- Holds the objective lens of a plate reader directly above the wells and passes light both ways.
- Datum: underside of the measuring head. An M20 x 1 threaded hole goes up from it, with 20 mm free before the next moving part.
- A 5 mm partition lies against the head, with a 25 mm hole round the same axis.
- Plates up to 22 mm high pass below the partition, the tallest by 1 mm, so nothing may stand out from its underside. The usual 96-well plate, with wells 9 mm apart, passes 8.65 mm below.
- Lens: plano-convex, 15 mm across, 4.3 mm thick, flat side towards the well, bonded in.
- Stray reflections and light from neighbouring wells must be kept down. Above the head, a 3.2 mm field stop lets the light counter see only 4 mm of the well.
- No load beyond its own weight. 400 a year.

Everything is round about one axis, so the nose is turned from 6061 bar and anodised black against reflections. Thread, shoulder and lens seat share that axis.

The 24 mm collar passes the 25 mm partition hole with 0.5 mm all round. It is 5 mm long, which brings its end flush with the partition's underside and leaves the tallest plate its 1 mm.

Above the shoulder a 6 mm spigot carries the M20 x 1 thread, with a relief groove so that the shoulder seats fully. The lens drops in from the spigot's end into a pocket 15.1 mm wide and 5.5 mm deep. Its flat side rests on a 1 mm ledge, and the 4.3 mm lens stays wholly inside.

Below the lens the bore is 13 mm, then closes to a 10 mm aperture in the last 2 mm. That lip trims light arriving from the side but does not shut it out: from the middle of the next well, 9 mm off and 8.65 mm below, a ray past the lip's edge still meets the lens 9 - 4 x 14.15 / 8.65 = 2.5 mm from the axis. The counter's field stop has to take out the rest.

The model, in build123d:

```python
"""Nose. z = 0 is the head's underside and z points down; the lower end is flush with the partition's underside."""

from build123d import *

DECK_T = 5
TUBE_D = 24
SPIGOT = 6
LENS_D = 15
BORE = 13
LENS_SEAT = 5.5
APERTURE = 10
NOSE_ROOM = 3


def lathe(points):
    """A body turned about z from (radius, z) points."""
    return Solid.revolve(Face(Wire.make_polygon([(r, 0, z) for r, z in points])), 360, Axis.Z)


def spigot(seat):
    """The M20 x 1 end, with its relief and lens seat, from the bore outward."""
    r = LENS_D / 2 + 0.05
    return [(BORE / 2, seat - SPIGOT), (r, seat - SPIGOT), (r, -SPIGOT), (9.4, -SPIGOT), (10, 0.6 - SPIGOT), (10, -2), (9.3, -2), (9.3, 0), (TUBE_D / 2, 0)]


r = TUBE_D / 2
with BuildPart() as nose:
    add(lathe([*spigot(LENS_SEAT), (r, DECK_T - 0.5), (r - 0.5, DECK_T), (APERTURE / 2, DECK_T), (APERTURE / 2, NOSE_ROOM), (BORE / 2, NOSE_ROOM)]))

result = nose.part
```
